We need one of the two crossed blades of hand snips for 1.2 mm steel sheet, 60,000 a year, kept oiled.

Datum: pivot axis at x = y = 0, sliding face z = 0, body toward +z, tail toward +x. The mating blade has the same outline, turned over about x.

- Pivot bolt, entering from the sliding face: 7.98 mm shank for 2.3 mm, then from 3.8 mm an M7 thread that this blade must hold. An 11 mm locknut seats behind, within 8 mm.
- Handle: 6 mm screw at (55, 12.5), in a channel 10.4 mm wide inside, centred on z = 1.15. The channel's back starts at x = 51.7, y = 19.9 and must stop the blade after 8.5° of opening.
- The other handle's lug, x 51 to 59, must stop at y = 7.4.
- Keep 7.8 mm clear round (25, 0).

Loads: 1,200 N at the edge, 33 mm ahead; up to 2,010 N at the tail screw in a full squeeze. Each stroke must cut 60 mm, with each jaw opening 9°.

The blade needs a hard edge, a tough tail and a sideways step into the channel, so I drop-forge it in 42CrMo4, with 10° and 15° draft. The boss is 6.5 mm thick and the nose swells to about 8 mm. The tail is cranked to z = 1.15, where a 10 mm eye boss guides it in the channel with 0.2 mm each side.

The edge runs to 99 mm ahead of the pivot. It is a 75° wedge, toothed at 0.8 mm pitch against sliding, with a 52° bevel behind. The inner face is relieved from 0.07 mm at x = 10 to nothing at the tip, so the blades press together at their edges.

The shank sits in an 8 mm socket 3.5 mm deep; M7 runs through the remaining 3 mm. Bearing therefore stays off the thread. A flat at y = 7.4 and a milled shoulder make the two stops. At the tail's root, 2,010 N × 31 mm gives roughly 300 MPa. Holes are made before the edge is hardened.

The model, in FreeCAD:

```python
"""Lower blade."""

import math
import FreeCAD as App
import Part
from FreeCAD import Vector

TAIL_PIVOT = (55, 12.5)
TIP = -99
BOSS_T, NOSE_T = 6.5, 8
TAIL_Z = 1.15  # middle of the cranked tail and of the channel round it
EYE_T, EYE = 10, (15.5, 12.2)  # the boss round the eye, which guides the tang in the channel
EYE_AT = (TAIL_PIVOT[0], TAIL_PIVOT[1] - 1.3)
STOP_Y = 7.4  # a flat on that boss meets the other handle's lug and stops the closing
EYE_TOP, EYE_UNDER = TAIL_Z + EYE_T / 2, TAIL_Z - EYE_T / 2
TAIL_TOP, TAIL_UNDER = TAIL_Z + BOSS_T / 2, TAIL_Z - BOSS_T / 2
DRAFT, UNDER_DRAFT, EDGE_R = 10, 15, 0.8
BLADE = [(TIP - 6, -1.2, 2), (-57, -11.8, 300), (13.1, -14.8, 13.3), (15.4, 9.1, 9),
         (65, 9.1, 5), (65, 19.2, 3), (51.7, 20.2, 0.8),  # the tang
         (51.7, 25.8, 4.5), (24, 25.8, 100), (-0.5, 16, 29), (-13, 3, 3),  # the shoulder as forged, tail, throat
         (-44, 7, 20), (TIP - 6, 7, 2)]  # the bevel cuts this side back
CUTTING_EDGE = [(-101, -0.7, 0), (-78, 3.7, 250), (-44, 4.9, 380), (-15.5, 3.9, 9), (-8, 18, 0)]
EDGE_ANGLE, LAND, BEVEL = 75, 1, 52  # the edge's wedge and height, and the bevel behind it
TOOTH_PITCH, TOOTH_DEEP, TEETH = 0.8, 0.2, 96  # the serration that keeps the sheet from sliding out
RIDE, RIDE_STEP, SET_TO = 10, 0.07, TIP - 1
NOSE_TOP = [(TIP - 12, 0.3, 0), (-73, 7.2, 110), (-21, NOSE_T, 25), (-11, BOSS_T, 2)]  # corners (x, z, radius)
NOSE_SLANT, CRANK_SLANT = 7, 17  # the steps run askew across the blade
CRANK_TOP, CRANK_UNDER = (20.3, 26.7), (18.2, 25.6)  # where each step begins and ends
RELIEF, RELIEF_DEEP = [(16.2, 11.3), (18.2, 4), (22, 8.8)], 3  # the inner face runs on into the step
DIMPLE_AT, DIMPLE_D, DIMPLE_DEEP = (31.6, 16.8), 8, 0.5
EYE_HOLE = 6.1
TANG_SWING = 8.5  # of a blade in its handle, from latched to open
NOTCH_D, NOTCH_Y, NOTCH_L = 4, 20.7, 10  # the cut that faces the shoulder
NOTCH_ROOM = 0.1  # for the handle's trimmed and painted edge
BACK_START = 51.7
BOLT_D = 7
SOCKET_D, SOCKET_DEEP = 8, 3.5  # reamed in the lower blade: the bolt's plain shank runs on into it, and bears the cut there
UP = Vector(0, 0, 1)


def line(corners):
    """The edges of an open line through corners (x, y, radius)."""
    edges = []
    last = None
    for i, (x, y, radius) in enumerate(corners):
        corner = Vector(x, y, 0)
        back = (Vector(*corners[i - 1][:2]) - corner).normalize()
        on = (Vector(*corners[(i + 1) % len(corners)][:2]) - corner).normalize()
        half = back.getAngle(on) / 2
        reach = radius / math.tan(half)
        start, end = corner + back * reach, corner + on * reach
        if i:
            edges.append(Part.makeLine(last, start))
        if radius:
            middle = corner + (back + on).normalize() * (radius / math.sin(half) - radius)
            edges.append(Part.Arc(start, middle, end).toShape())
        last = end
    return edges


def outline(corners):
    """The edges of a closed outline with corners (x, y, radius)."""
    edges = line(corners)
    return edges + [Part.makeLine(edges[-1].lastVertex().Point, edges[0].firstVertex().Point)]


def slot(length, width):
    """The edges of a counterclockwise slot along x, round the origin."""
    straight = (length - width) / 2
    a, b = Vector(-straight, -width / 2, 0), Vector(straight, -width / 2, 0)
    c, d = Vector(straight, width / 2, 0), Vector(-straight, width / 2, 0)
    return [
        Part.makeLine(a, b),
        Part.Arc(b, Vector(length / 2, 0, 0), c).toShape(),
        Part.makeLine(c, d),
        Part.Arc(d, Vector(-length / 2, 0, 0), a).toShape(),
    ]


def polygon(points):
    """A closed polygon."""
    return Part.makePolygon([*points, points[0]])


def askew(corners, angle=0):
    """A block across the blade, its outline (x, z, radius) upright along the blade and turned about z."""
    block = Part.Face(Part.Wire(outline(corners))).extrude(UP * 120)
    upright = App.Placement(Vector(0, 60, 0), App.Rotation(Vector(1, 0, 0), 90))
    block.Placement = App.Placement(Vector(0, 0, 0), App.Rotation(UP, angle)) * upright
    return block


def drafted(edges, height, angle):
    """A smooth counterclockwise outline raised to a height (sunk, if that is negative), its sides leaning in."""
    lean = abs(height) * math.tan(math.radians(angle))
    walls = []
    for edge in edges:
        start, end = edge.firstVertex().Point, edge.lastVertex().Point
        inward = UP.cross(edge.tangentAt(edge.FirstParameter))
        side = Part.makeLine(start, start + inward * lean + UP * height)
        if isinstance(edge.Curve, Part.Circle):
            sweep = math.degrees(edge.LastParameter - edge.FirstParameter)
            walls.append(side.revolve(edge.Curve.Center, edge.Curve.Axis, sweep))
        else:
            walls.append(side.extrude(end - start))
    caps = []
    for z in (0, height):
        rim = [min(wall.Edges, key=lambda e: abs(e.CenterOfMass.z - z)) for wall in walls]
        caps.append(Part.Face(Part.Wire(rim)))
    return Part.makeSolid(Part.makeShell(walls + caps))


def normal_z(face):
    """How far a face looks up, at its middle."""
    u0, u1, v0, v1 = face.ParameterRange
    return face.normalAt((u0 + u1) / 2, (v0 + v1) / 2).z


def bevel_foot():
    """How far outside the cutting edge the bevel's plane meets the inner face."""
    return LAND / math.tan(math.radians(BEVEL)) - LAND / math.tan(math.radians(EDGE_ANGLE))


def beside_edge(edges, along, out):
    """A point so far along the cutting edge from its front end, and so far outside it."""
    for edge in edges:
        if along <= edge.Length:
            break
        along -= edge.Length
    at = edge.getParameterByLength(along)
    return edge.valueAt(at) + UP.cross(edge.tangentAt(at)) * out


def serration():
    """Crests and roots of the teeth, from the tip to the throat."""
    edges = line(CUTTING_EDGE)
    return [beside_edge(edges, i * TOOTH_PITCH / 2, -TOOTH_DEEP * (i % 2)) for i in range(2 * TEETH + 1)]


def relief_block():
    """The relief's triangle at the inner face, widening downwards."""
    lean = RELIEF_DEEP * math.tan(math.radians(DRAFT))
    top = [Vector(x, y, 0) for x, y in RELIEF]
    foot = []
    for i, corner in enumerate(top):
        back = (top[i - 1] - corner).normalize()
        on = (top[(i + 1) % len(top)] - corner).normalize()
        foot.append(corner - (back + on) * (lean / math.sin(back.getAngle(on))) - UP * RELIEF_DEEP)
    rims = [top, foot] + [[top[i - 1], top[i], foot[i], foot[i - 1]] for i in range(len(top))]
    return Part.makeSolid(Part.makeShell([Part.Face(polygon(rim)) for rim in rims]))


def blade_forging():
    """The blade without its holes and edge."""
    # thin tip, thick nose, flat boss
    nose = askew([*NOSE_TOP, (90, BOSS_T, 0), (90, 20, 0), (NOSE_TOP[0][0], 20, 0)], NOSE_SLANT)
    # step down to the tail
    crank = askew(
        [(0, BOSS_T, 0), (CRANK_TOP[0], BOSS_T, 2), (CRANK_TOP[1], TAIL_TOP, 2), (90, TAIL_TOP, 0), (90, 20, 0), (0, 20, 0)],
        CRANK_SLANT,
    )
    blade = drafted(outline(BLADE), NOSE_T + 0.3, DRAFT).cut(nose).cut(crank).removeSplitter()
    sides = [e for f in blade.Faces if 0 < normal_z(f) < 0.3 for e in f.Edges]
    tops = [e for f in blade.Faces if normal_z(f) > 0.8 for e in f.Edges]
    blade = blade.makeFillet(EDGE_R, [e for e in tops if any(e.isSame(side) for side in sides)])

    blade = blade.fuse(drafted(outline(BLADE), TAIL_UNDER, UNDER_DRAFT)).removeSplitter()
    blade = blade.makeFillet(EDGE_R, min(blade.Faces, key=lambda f: f.CenterOfMass.z).Edges)
    # inner face, and the step under the tail
    inner = askew(
        [(-120, 0, 0), (CRANK_UNDER[0], 0, 0), (CRANK_UNDER[1], TAIL_UNDER, 0), (CRANK_UNDER[1], -9, 0), (-120, -9, 0)],
        CRANK_SLANT,
    )
    # end of the tip
    tip = askew([(TIP, 0, 0), (TIP + 1, 5, 0), (TIP - 9, 5, 0), (TIP - 9, -5, 0), (TIP + 1, -5, 0)])
    blade = blade.cut(inner).cut(tip)

    edges = line(CUTTING_EDGE)
    run, foot = 10 / math.tan(math.radians(BEVEL)), bevel_foot()
    start = edges[0].firstVertex().Point
    out = UP.cross(edges[0].tangentAt(edges[0].FirstParameter))
    profile = polygon([
        start + out * x + UP * z
        for x, z in [(foot, 0), (foot - run, 10), (8, 10), (8, -2), (foot - 0.5, -2)]
    ])
    bevel = Part.Wire(edges).makePipeShell([profile], True, False)
    blade = blade.cut(bevel)

    for height in (EYE_TOP, EYE_UNDER):
        eye = drafted(slot(*EYE), height, DRAFT)
        eye.translate(Vector(*EYE_AT, 0))
        blade = blade.fuse(eye)
    blade = blade.removeSplitter()

    dimple = Part.makeCone(DIMPLE_D / 2, DIMPLE_D / 2 - 0.3, DIMPLE_DEEP, Vector(*DIMPLE_AT, TAIL_UNDER), UP)
    return blade.cut(relief_block()).cut(dimple)


def notch_place():
    """The shoulder stops the opening: it then lies flat on the front edge of the handle's back."""
    return App.Placement(Vector(*TAIL_PIVOT, 0), App.Rotation(UP, TANG_SWING)) * App.Placement(
        Vector(BACK_START - NOTCH_ROOM + NOTCH_D / 2 - TAIL_PIVOT[0], NOTCH_Y - TAIL_PIVOT[1], 0), App.Rotation()
    )


def ground_blade():
    """Either blade without its pivot hole."""
    eye_hole = Part.makeCylinder(EYE_HOLE / 2, 40, Vector(*TAIL_PIVOT, -20))
    stop = Part.makeBox(EYE[0], 4, 20, Vector(EYE_AT[0] - EYE[0] / 2, STOP_Y - 4, -10))
    notch = Part.Face(Part.Wire(slot(NOTCH_L + NOTCH_D, NOTCH_D))).extrude(UP * 20)
    notch.Placement = notch_place() * App.Placement(Vector(0, NOTCH_L / 2, -10), App.Rotation(UP, 90))
    # the set
    ride = askew([(SET_TO, 0, 0), (SET_TO, -1, 0), (RIDE, -1, 0), (RIDE, RIDE_STEP, 0)])
    # the serrated land
    teeth = serration()
    rim = polygon([*teeth, Vector(teeth[-1].x + 3, 6, 0), Vector(teeth[-1].x, 9, 0), Vector(teeth[0].x, 9, 0)])
    slope = Vector(0, -math.cos(math.radians(EDGE_ANGLE)), math.sin(math.radians(EDGE_ANGLE)))
    land = Part.Face(rim).extrude(slope * (3 * LAND))
    return blade_forging().cut(eye_hole).cut(stop).cut(notch).cut(ride).cut(land)


# the socket, and the M7 thread beyond it
socket = Part.makeCylinder(SOCKET_D / 2, SOCKET_DEEP)
thread = Part.makeCylinder(BOLT_D / 2, 20)
blade = ground_blade().cut(socket.fuse(thread)).removeSplitter()

result = blade
Part.show(result)
```
